- The inner suspension of a 133 mm woofer: it keeps the voice coil centred in a narrow gap and brings it back to rest.
- Datum: the coil's axis, and the front face of the basket's shelf.
- Shelf: flat from 34.5 to 44.5 mm radius; the outer edge is glued here. One rivet head, 5.2 mm across and 1.8 mm high, stands on its front face at 41 mm radius.
- Coil former: 25.8 mm outside; the inner edge is glued round it.
- The cone's neck sits on the same former and ends 3.7 mm in front of the shelf.
- Behind, rivet-like heads stand 7.5 mm from the shelf's plane, at 24 mm radius.
- Travel: 3 mm each way. The coil has only 0.25 mm of room at the side.
- The former runs hot at full power.
- 30,000 a year.

It must be soft along the axis and stiff across it. Resin-treated cloth, hot pressed into rings of waves, does both and is lighter than a moulded part.

Three waves, each 6 mm long and 1.4 mm high, fill the span from 14.5 to 32.5 mm radius. They store about 2 mm of extra cloth. At 3 mm of travel the straight path grows by only √(18² + 3²) − 18 = 0.25 mm, so the cloth unfolds and does not pull tight.

The outer edge is flat and ends at 38 mm radius, 0.4 mm short of the rivet head, with about 3.5 mm of it on the shelf for glue. At the former the cloth turns up into a 2.5 mm collar, which gives the joint height and stops 1.2 mm short of the cone's neck. Waves and collar both rise forward, away from the heads behind, which stay at least 4.5 mm clear at full travel.

CAD program (FreeCAD, mm):

```python
"""Spider. Lies on the basket's shelf at z = 0; waves and collar rise forward."""

import FreeCAD as App
import Part
from FreeCAD import Vector

SHELF_R = (33, 46)
FORMER_D = 25.8
COLLAR = 2.5
SPIDER_T, SPIDER_R, WAVES, WAVE_L, WAVE_H = 0.5, 38, 3, 6, 1.4
NECK_R, WAVE_START = FORMER_D / 2 + 0.05, SHELF_R[0] - 0.5
WAVE_END = WAVE_START - WAVES * WAVE_L


def spider_waves(start, z, direction):
    row = None
    for k in range(WAVES):
        r = start + direction * k * WAVE_L
        wave = Part.BSplineCurve()
        wave.interpolate(
            Points=[
                Vector(r, 0, z),
                Vector(r + direction * WAVE_L / 2, 0, z + WAVE_H),
                Vector(r + direction * WAVE_L, 0, z),
            ],
            InitialTangent=Vector(direction, 0, 0),
            FinalTangent=Vector(direction, 0, 0),
        )
        # each row of waves becomes one smooth edge
        if row is None:
            row = wave
        else:
            row.join(wave)
    return row.toShape()


neck = Part.makePolygon([
    Vector(WAVE_END, 0, 0),
    Vector(NECK_R, 0, 0),
    Vector(NECK_R, 0, COLLAR),
    Vector(NECK_R + SPIDER_T, 0, COLLAR),
    Vector(NECK_R + SPIDER_T, 0, SPIDER_T),
    Vector(WAVE_END, 0, SPIDER_T),
])
rim = Part.makePolygon([
    Vector(WAVE_START, 0, SPIDER_T),
    Vector(SPIDER_R, 0, SPIDER_T),
    Vector(SPIDER_R, 0, 0),
    Vector(WAVE_START, 0, 0),
])
profile = Part.Wire(
    [spider_waves(WAVE_START, 0, -1)]
    + neck.Edges
    + [spider_waves(WAVE_END, SPIDER_T, 1)]
    + rim.Edges
)
section = Part.Face(profile)

result = section.revolve(Vector(0, 0, 0), Vector(0, 0, 1), 360)
Part.show(result)
```
